Each brush roller of a pool robot is split in the middle, and its halves turn on a fixed stub. Design the cap that closes a half's inner end and runs on that stub.

Measured along the roller's axis from the robot's mid-plane, mm:

- Stub: 14 diameter at 2, tapering to 13.7 at its end at 16. A 20 mm shoulder ends at 2.0. The plate that carries both ends at 1.5 and reaches at least 24 from the axis all round.
- Roller tube: starts at 5; bore 59.6 there, narrowing by 0.5° a side farther in; outside 64.
- Brush sleeve: starts at 5, outside 69, and must not creep inward off the tube.

The roller turns at 45 rpm both ways in pool water with fine grit, and must fill and empty quickly. When the robot is tipped over one roller, about 65 N comes on this bearing. No grease. 80,000 pieces a year.

A bearing that runs in water without grease, at 45 rpm and 65 N, suits acetal. Over 13.7 mm of stub the pressure is only 65 / (14 × 13.7) = 0.3 MPa, so the cap can be its own bush and no separate one is bought.

The bore tapers from 14.34 to 14.04 mm alongside the stub, which leaves about 0.35 mm of play for grit and for draft.

A 72 mm flange covers both the tube's end and the 69 mm sleeve, so the brush can't creep inward. It starts at 2.3 mm, 0.3 clear of the shoulder. Behind it a thin ring, 59.7 mm across, presses into the tube; its end is tapered to start easily.

Six ribs join ring and bearing, which keeps walls thin. Between them, six 6 mm holes let the water in and out. The stub's plate stands only 0.8 mm in front of them, so each works through a slit of about π × 6 × 0.8 = 15 mm², half of its own 28 mm².

The model, in CadQuery:

```python
"""Roller cap."""

import math
import cadquery as cq

DRAFT, LEAN = 1.0, 0.6  # usual draft; least draft, on deep walls and in bores
BRUSH_IN = 5
TUBE_BORE = 59.6
FLOOD_R = 22
FLOOD_D = 6
CAP_D = 72
CAP_IN = 2.3
CAP_OUT = 17
STUB_D = 14


def slope(angle):
    return math.tan(math.radians(angle))


def flood_holes(z, depth, start=0):
    """They let the water into a roller, and out of it."""
    return (
        cq.Workplane("XY", origin=(0, 0, z))
        .polarArray(FLOOD_R, start, 360, 6)
        .circle(FLOOD_D / 2)
        .extrude(-depth)
    )


r, narrow, bore = TUBE_BORE / 2 + 0.05, (CAP_OUT - BRUSH_IN) * slope(LEAN), STUB_D / 2 + 0.17

cap = (
    cq.Workplane("XZ")
    .polyline([
        (bore, CAP_IN),
        (CAP_D / 2, CAP_IN),
        (CAP_D / 2 - 0.1, BRUSH_IN),
        (r, BRUSH_IN),
        (r - narrow, CAP_OUT),
        (r - narrow - 0.6, CAP_OUT + 1),
        (r - 2, CAP_OUT + 1),
        (r - 2.3, BRUSH_IN),
        (bore + 2.6, BRUSH_IN),
        (bore + 2.3, CAP_OUT),
        (bore - 0.15, CAP_OUT),
    ])
    .close()
    .revolve(360, (0, 0, 0), (0, 1, 0))
)

rib_in, rib_out = bore + 1.5, r - 1.2
ribs = (
    cq.Workplane("XY", origin=(0, 0, BRUSH_IN - 1))
    .polarArray((rib_in + rib_out) / 2, 0, 360, 6)
    .rect(rib_out - rib_in, 1.8)
    .extrude(10, taper=DRAFT)
)

result = cap.union(ribs).cut(flood_holes(BRUSH_IN, BRUSH_IN - CAP_IN, start=30))
```
